Shins and upper arms of a small humanoid each need a bracket that grips a servo by its motor end and joins it to the fork of the next joint. Measured from the servo's shaft along its case, the two mounting faces are 38 mm apart with M2 threads at 21, 7 to either side, and at 28 on the centreline; the case is 20 wide and ends at 30.5, and output discs of radius 10 turn outside the faces. The fork's flat web, 1.5 thick and 21 wide, lies against this bracket 36.5 from the shaft, and four M2 x 6 screws on a circle of 14 come through it toward the case, where they need nuts 1.6 high. A 3 mm lead must be tied down along one side with a 2.5 mm strap; the servo reacts with 1.47 N m, the robot weighs 17 N, and 2,000 brackets are made yearly.

Both faces of the case are screwed, so each leg takes half of the 1.47 N m. The web's free strip then twists at about 3.13 x 735 / (21 x 1.5²) = 49 MPa, well inside what 1.5 mm 5052-H32 bears in shear.

It is a U, laser cut and bent, 38.4 inside to leave play for paint and bends. Between the web and the case there are 4.5 mm. The screws stick out by 6 - 3 = 3 mm there, so nuts and screw ends fit with 1.5 to spare.

Two lips fold down from the web's long edges and hide the nuts. One is 7.5 long. The other is 12, enough for two 3 mm holes that pass the strap and hold the lead flat. The lips are bent before the legs, as the brake could not reach them afterwards, and holes close to them are drilled last. The legs end in a half circle that stops 10.5 from the shaft, clear of the discs.

CAD program (build123d, mm):

```python
"""End bracket. Grips a servo's motor end; two lips hide the nuts under its web, and the longer one takes a lead tie."""

from build123d import *

T = 1.5
CORNER = 1.5
M2 = 2
M2_HOLE = 2.4
M2_FIT = 2.3  # ISO 273 fine once it is coated: two screws in such holes locate and clock a joint, and their shanks back up its clamping
FORK_PLAY = 0.4  # a fork is this much wider than what it straddles, for 0.12 of coat and the brake's scatter; its screws draw the legs in
CENTRE_HOLE = 8  # for a centre screw where the same circle sits on a horn; in this bracket nothing passes it
PITCH = 7  # screw circle of 14 on horn and idler, and the grid of holes in the servo's faces
DIAMOND = [(PITCH, 0), (0, PITCH), (-PITCH, 0), (0, -PITCH)]
FACE = 19  # middle plane to either mounting face
GRID = 21  # shaft to the middle of the grid of holes
LEAD_D = 3  # a bus lead is three wires of 22 AWG in a spiral wrap that guards it at sheet edges, drawn round
STRAP_T = 1
STRAP_HOLE = 3
STRAP_HOLES = [(s * (LEAD_D + STRAP_T / 2), 0) for s in (-1, 1)]
LIP_STRAP = 29
YOKE_W = 21
YOKE = 23.5  # axis to the outside of the web
LINK = 60  # shoulder roll to elbow, and knee to ankle pitch
LIP, LONG_LIP = 7.5, 12  # the long one lies behind the shin and outside the arm
LIP_OUT = YOKE_W / 2 + 2 * T
CHEEK = FACE + FORK_PLAY / 2
UP = (0, 0, 1)
BACK = (0, 1, 0)
ON_LONG_LIP = Plane((LIP_STRAP, LIP_OUT, 0), x_dir=UP, z_dir=BACK)


def bent_section(plane, outside, t=T, inner=None):
    """Section of a bent sheet, from the corners of its outer face, which turn left."""
    outer = (inner or t) + t
    points = [Vector(*p) for p in outside]
    normals = [(b - a).normalized().rotate(Axis.Z, 90) for a, b in zip(points, points[1:])]
    with BuildSketch(plane) as section:
        with BuildLine():
            for radius in (outer, outer - t):
                here = points[0] + normals[0] * (outer - radius)
                for corner, m, n in zip(points[1:], normals, normals[1:]):
                    centre = corner + (m + n) * (outer / (1 + m.dot(n)))
                    Line(here, centre - m * radius)
                    here = ThreePointArc(*(centre - v * radius for v in (m, (m + n).normalized(), n))) @ 1
                Line(here, points[-1] + normals[-1] * (outer - radius))
            for end in (0, -1):
                Line(points[end], points[end] + normals[end] * t)
        make_face()
    return section.sketch


def corners(part, where, t=T):
    """The edges across the sheet's thickness whose middle passes the test."""
    return [e for e in part.edges().filter_by(GeomType.LINE) if abs(e.length - t) < 0.01 and where(e.center())]


def screw_circle():
    """Four screw holes round a centre hole; the two on y locate the piece. In the legs, the one nearest the shaft meets no thread and stays empty."""
    with BuildSketch() as holes:
        Circle(CENTRE_HOLE / 2)
        for x, y in DIAMOND:
            with Locations((x, y)):
                Circle((M2_FIT if y else M2_HOLE) / 2)
    return holes.sketch


def strap_holes(plane):
    with BuildSketch(plane) as holes:
        with Locations(*STRAP_HOLES):
            Circle(STRAP_HOLE / 2)
    return holes.sketch


def round_ended_channel(centre, half, web, pattern=0, turn=0):
    """A U whose legs end round about x = centre; legs and web carry the servo's screw circle, the web at z = pattern and turned."""
    tip = centre - YOKE_W / 2
    with BuildPart() as channel:
        extrude(bent_section(Plane.XZ, [(tip, -half - T), (web, -half - T), (web, half + T), (tip, half + T)]), amount=YOKE_W / 2, both=True)
        with BuildSketch():
            with Locations((centre, 0)):
                Circle(YOKE_W / 2)
                Rectangle(web, YOKE_W, align=(Align.MIN, Align.CENTER))
                add(screw_circle(), mode=Mode.SUBTRACT)
        extrude(amount=half + T, both=True, mode=Mode.INTERSECT)
        with BuildSketch(Plane.YZ.offset(web)):
            with Locations((0, pattern)):
                add(screw_circle(), rotation=turn)
        extrude(amount=-T, mode=Mode.SUBTRACT)
    return channel.part


web = LINK - YOKE
with BuildPart() as bracket:
    add(round_ended_channel(GRID, CHEEK, web))
    for s, length in ((-1, LIP), (1, LONG_LIP)):
        lip = [(web, s * (PITCH + M2)), (web, s * LIP_OUT), (web - length, s * LIP_OUT)]
        extrude(bent_section(Plane.XY, lip[::s]), amount=FACE - 2 * T, both=True)
        fillet(corners(bracket.part, lambda p: abs(p.X - web + length) < 0.1 and s * p.Y > YOKE_W / 2), CORNER / 2)
    extrude(strap_holes(ON_LONG_LIP), amount=-T, mode=Mode.SUBTRACT)

result = bracket.part
```
